- Ties the top of a pallet truck's chassis together and carries the steering tiller.
- Datum: truck centreline (x), fork face (y, negative forward).
- Rests on two webs, M6 at x ±138, y −225 and −143, and two walls, M4 at x ±200, y −110.
- Tiller housing: 47.6 mm spigot at (0, −205), four M6 on a 68 mm circle. Two 10 mm stop pins, 38 mm from its centre, 80° either side of straight ahead.
- Angle reader below: M4 at (±14, −157).
- Cover: M5 at (±343, −188). Deck panels: M4 at (±105, −138) and (±240, −132).
- A lifting hood, 102 mm wide, moves behind y −114. Push buttons, 29 mm across their nuts, pass at (±326, −219). A post stands behind y −106, from x 285 to 365.
- Load: 200 N m from a porter pushing the tiller sideways.
- 200 a year.

The tiller's sideways push bends the piece between the webs. It is a flat 10 mm S355 plate, 127 mm deep front to back at the centreline. The housing's 48 mm hole leaves 79 mm there, and half the moment gives 100,000/(79 × 10²/6) = 76 MPa.

Ten millimetres also holds full M6 threads for the housing and a firm seat for the stop pins, so no nuts are needed underneath.

The outline follows its neighbours. A notch at the rear stops at y −124, 10 mm short of the hood. The arms that reach out to the cover screws end at y −198, which leaves 8.5 mm to the buttons' nuts.

The laser cuts the outline and the spigot's hole, where 0.4 mm of play is enough. All other holes are drilled in one jig and tapped where needed. The plate is screwed on, not welded, so it lifts off for service.

The model, in build123d:

```python
"""Top bridge."""

import math
from collections import namedtuple
from build123d import *

BODY_END = -106
COVER_SCREW_AT = (343, -188)
PANEL_SCREWS = [(105, -138), (240, -132)]
WEB_X = 138
WEB_TOP = 543
WALL_T = 8
BRIDGE_T = 10
STEER_Y = -205
STOP_D = 10
SWIVEL = 60
NECK_D = 48
NECK_PCD = 68
SWIVEL_STOP_R = 38
NOSE_W = 16
Z = Vector(0, 0, 1)
PITCH = {3: 0.5, 4: 0.7, 5: 0.8, 6: 1, 8: 1.25, 10: 1.5, 12: 1.75, 16: 2}
Bore = namedtuple("Bore", "at along d depth kind blind sink pitch", defaults=("drill", False, 0, 0))  # kind: drill, tap or ream


def polar(r, angle):
    return r * math.cos(math.radians(angle)), r * math.sin(math.radians(angle))


def ring_of(pcd, count, start=0):
    return [polar(pcd / 2, start + 360 * k / count) for k in range(count)]


def both(half):
    """An outline's right half, continued by its mirror image."""
    return [*half, *[(-p[0], *p[1:]) for p in reversed(half)]]


def outline(points, holes=(), plane=Plane.XY):
    """A polygon of (x, y) or (x, y, corner radius), less round holes (x, y, d)."""
    with BuildSketch() as sketch:
        Polygon(*[p[:2] for p in points], align=None)
        for p in points:
            if len(p) > 2 and p[2]:
                fillet(sketch.vertices().sort_by_distance((*p[:2], 0))[0], p[2])
        for x, y, d in holes:
            with Locations((x, y)):
                Circle(d / 2, mode=Mode.SUBTRACT)
    return plane * sketch.sketch


def core(hole):
    """Diameter and depth of the drill that makes a hole."""
    if hole.kind == "tap":
        pitch = hole.pitch or PITCH[hole.d]
        return round((hole.d - pitch) * 10 + 0.01) / 10, hole.depth + 3 * pitch * hole.blind
    return (hole.d - 0.2, hole.depth + 0.5 * hole.blind) if hole.kind == "ream" else (hole.d, hole.depth)


def bore(holes, above=0):
    """Cuts machined holes: blind ones end in the drill's point. On a hollow face the cut begins above the mouth."""
    tools = []
    for hole in holes:
        r, (d, deep) = hole.d / 2, core(hole)
        mouth = [(hole.sink / 2, 0), (r, hole.sink / 2 - r)] if hole.sink else [(r, -above)]
        floor = [(d / 2, hole.depth)] * (d < hole.d) + [(d / 2, deep)] * (deep > hole.depth) + [(0, deep + 0.3 * d)] if hole.blind else [(0, hole.depth)]
        section = Face(Wire.make_polygon([(a, 0, b) for a, b in [(0, -above), *mouth, (r, hole.depth), *floor]]))
        tools.append(Plane(hole.at, z_dir=hole.along) * Solid.revolve(section, 360, Axis.Z))
    add(tools, mode=Mode.SUBTRACT)


def down(spots, top, d, depth, kind="drill", **more):
    return [Bore((x, y, top), -Z, d, depth, kind, **more) for x, y in spots]


def up(spots, bottom, d, depth, kind="drill", **more):
    return [Bore((x, y, bottom), Z, d, depth, kind, **more) for x, y in spots]


WEB_BRIDGE = down([(0, -225), (0, -143)], WEB_TOP, 6, 14, "tap", blind=True)
WALL_BRIDGE = down([(200, 0)], WEB_TOP, 4, 12, "tap", blind=True)
BRIDGE_TOP = WEB_TOP + BRIDGE_T
BRIDGE_COVER = down([(s * COVER_SCREW_AT[0], COVER_SCREW_AT[1]) for s in (1, -1)], BRIDGE_TOP, 5, BRIDGE_T, "tap")
BRIDGE_PANEL = down([(s * x, y) for s in (1, -1) for x, y in PANEL_SCREWS], BRIDGE_TOP, 4, BRIDGE_T, "tap")
BRIDGE_READER = up([(s * 14, STEER_Y + 48) for s in (1, -1)], WEB_TOP, 4, BRIDGE_T, "tap")
NECK_SCREWS = ring_of(NECK_PCD, 4, 45)
BRIDGE_NECK = down([(x, STEER_Y + y) for x, y in NECK_SCREWS], BRIDGE_TOP, 6, BRIDGE_T, "tap")
SWIVEL_STOP_ANGLE = SWIVEL + math.degrees(math.asin((NOSE_W + STOP_D) / 2 / SWIVEL_STOP_R))
BRIDGE_STOPS = down([(x, STEER_Y + y) for s in (1, -1) for x, y in [polar(SWIVEL_STOP_R, -90 + s * SWIVEL_STOP_ANGLE)]], BRIDGE_TOP, STOP_D, BRIDGE_T)
BRIDGE_WEB = down([(s * WEB_X, h.at[1]) for s in (1, -1) for h in WEB_BRIDGE], BRIDGE_TOP, 6.6, BRIDGE_T)
BRIDGE_WALL = down([(s * WALL_BRIDGE[0].at[0], BODY_END - WALL_T / 2) for s in (1, -1)], BRIDGE_TOP, 4.5, BRIDGE_T)
BRIDGE_HOLES = BRIDGE_NECK + BRIDGE_STOPS + BRIDGE_COVER + BRIDGE_PANEL + BRIDGE_READER + BRIDGE_WEB + BRIDGE_WALL

half = [(150, -251, 10), (150, -152, 10), (315, -152, 10), (333, -198, 5), (351, -198, 5), (351, BODY_END - 1), (270, BODY_END - 1), (262, -98), (60, -98, 5), (50, -124, 5)]
with BuildPart() as bridge:
    extrude(outline(both(half), [(0, STEER_Y, NECK_D)], Plane.XY.offset(WEB_TOP)), BRIDGE_T, dir=Z)
    bore(BRIDGE_HOLES)

result = bridge.part
```
